Customers hang their own fixtures in our tensile tester. Design the holder that takes them; one hangs from the load cell and one stands on the crosshead.

Fixture spigots are 20 mm in diameter and up to 26 mm long, held by an 8 mm cross pin 12 mm from the holder's mouth. It must be possible to pin a fixture in two positions, a quarter turn apart. The pin's head, 11 mm across, rests on the holder's outside, 19 mm from the axis. A locking ring of 36 mm diameter presses on the mouth.

The load cell has an M12 thread 12.5 mm deep, with an open slot behind it that must stay free. The crosshead's M12 thread is 22 mm deep. A 10.8 mm nut locks the holder at each. The mouth stands 60.8 mm from the cell's face and 57.8 mm from the crosshead's.

Rated pull is 4.9 kN; a stalled drive reaches 9.6 kN. Fixtures are changed daily. 400 a year.

Everything lies on one axis, so the holder is turned in one piece from C45 and chromed against wear from daily changes. The bore is 20 H8 and 28 mm deep, so a 26 mm spigot never touches bottom.

The outside is 38 mm, which seats the pin's head and leaves a 9 mm wall. At a stall the pin presses on two walls with 9,600/(2 x 9 x 8) = 67 N/mm². Two crossing 8 mm holes, reamed 12 mm from the mouth, give the two positions.

The M12 stud is the weakest section. At its 9.4 mm thread relief it sees 9,600/69.4 = 138 N/mm², which C45 carries.

The body is 47 mm long and the stud 26 mm. At the cell this leaves 60.8 - 47 = 13.8 mm for the nut and a small gap, and 12.2 mm of stud in the 12.5 mm thread, so the slot stays free. At the crosshead 15.2 mm goes in.

The model, in build123d:

```python
"""Socket."""

import math
from build123d import *

RIGHT = (1, 0, 0)
REAR = (0, 1, 0)
ON_FACE = (Align.CENTER, Align.CENTER, Align.MIN)
EDGE = 0.5
RELIEF_D, RELIEF_L, RELIEF_R, RELIEF_RAMP = 9.4, 4.3, 1, 30  # DIN 76-B thread relief for M12
SOCKET_D, SOCKET_L, SOCKET_BORE, SOCKET_DEPTH, SOCKET_STUD = 38, 47, 20, 28, 26
PIN_D = 8
PIN_IN = 12


def facing(point, way):
    """The place at a point, with its z axis along a way."""
    return Plane(origin=point, x_dir=REAR if abs(way[0]) == 1 else RIGHT, z_dir=way).location


def outline(corners, plane=Plane.XY):
    """A sketch through corners (u, v), or (u, v, radius) where they are rounded."""
    with BuildSketch() as sketch:
        with BuildLine():
            Polyline(*[c[:2] for c in corners], close=True)
        make_face()
        for u, v, radius in (c for c in corners if len(c) == 3):
            fillet(sketch.vertices().sort_by_distance((u, v, 0))[0], radius)
    return plane * sketch.sketch


def turned(corners):
    """The half section (radius, z) of a round piece."""
    return outline(corners, Plane.XZ)


def bosses(places, way, d, length, mode=Mode.ADD):
    with Locations(*[facing(p, way) for p in places]):
        Cylinder(d / 2, length, align=ON_FACE, mode=mode)


def holes(places, way, d, depth):
    bosses(places, way, d, depth, Mode.SUBTRACT)


def stud_m12(shoulder, tip):
    """The corners (radius, z) of an M12 stud, from the relief at its shoulder to the middle of its tip."""
    way, drop = math.copysign(1, tip - shoulder), (12 - RELIEF_D) / 2
    ramp = drop / math.tan(math.radians(RELIEF_RAMP))
    return [(RELIEF_D / 2, shoulder, RELIEF_R), (RELIEF_D / 2, shoulder + way * (RELIEF_L - ramp)), (6, shoulder + way * RELIEF_L),
            (6, tip - way * drop), (RELIEF_D / 2, tip), (0, tip)]


r, bore = SOCKET_D / 2, SOCKET_BORE / 2
with BuildPart() as part:  # mouth 20 H8 at z = 0
    revolve(turned([(0, -SOCKET_DEPTH), (bore, -SOCKET_DEPTH), (bore, -EDGE), (bore + EDGE, 0), (r - 1, 0), (r, -1), (r, 1 - SOCKET_L), (r - 1, -SOCKET_L),
                    *stud_m12(-SOCKET_L, -SOCKET_L - SOCKET_STUD)]), Axis.Z)
    holes([(-r, 0, -PIN_IN)], RIGHT, PIN_D, SOCKET_D)  # H7
    holes([(0, -r, -PIN_IN)], REAR, PIN_D, SOCKET_D)  # H7

result = part.part
```
